- Carries a reflective ball that cameras track on a moving soft arm. The yearly need is 30.
- Balls: 9.5 or 12.7 mm, with an M3 thread in a hole 7.8 mm deep. Their flats are 4.2 and 4.9 mm across.
- Base: fabric strap wrapped round the arm, its outer face 28 to 34 mm from the arm's axis.
- The ball's flat should stand about 3 mm above the strap, so that the cameras see a clean outline.
- Loads: the ball's own weight, and a knock from a hand now and then.
- Balls must be replaceable.

A ball on a post levers at whatever holds it, so the foot needs a broad base and a thin top. The base is a disc 11 mm across and 1 mm thick, which gives 95 mm² for glue on the strap. On the tightest curve its edge stands off by about 5.5² / 56 = 0.5 mm, which glue and pile can fill.

A cone narrows from the disc to a 4.5 mm neck, about as wide as the balls' flats, so the foot hides little of the ball. The neck's face is 3 mm up.

The M3 stud is 7.2 mm long and stops short of the hole's bottom. A 1 mm relief at its root lets the ball screw down flat.

It is turned, threaded and parted off from ABS rod: light, easy to glue, and no tool to pay for.

The part in FreeCAD (millimetres):

```python
"""Low marker foot."""

import FreeCAD as App
import Part
from FreeCAD import Vector

FOOT_D = 11
FOOT_T = 1
FOOT_NECK = 4.5
LOW_FOOT = 3
STUD_L = 7.2
STUD_RELIEF_D = 2.3
STUD_RELIEF_W = 1


def turned(outline):
    """The outline of radii and heights, revolved about z."""
    points = [Vector(r, 0, z) for r, z in outline]
    profile = Part.Face(Part.makePolygon(points + points[:1]))
    return profile.revolve(Vector(0, 0, 0), Vector(0, 0, 1), 360)


FOOT_SKIRT = [(FOOT_D / 2, FOOT_T), (FOOT_NECK / 2, FOOT_T + 1.5)]
STUD = [(1.1, STUD_L), (1.5, STUD_L - 0.4), (1.5, STUD_RELIEF_W), (STUD_RELIEF_D / 2, STUD_RELIEF_W), (STUD_RELIEF_D / 2, 0)]  # M3, from its tip
height = LOW_FOOT

stud = [(r, height + z) for r, z in STUD[::-1]]
foot = turned([(0, 0), (FOOT_D / 2, 0), *FOOT_SKIRT, (FOOT_NECK / 2, height), *stud, (0, height + STUD_L)])

result = foot
Part.show(result)
```
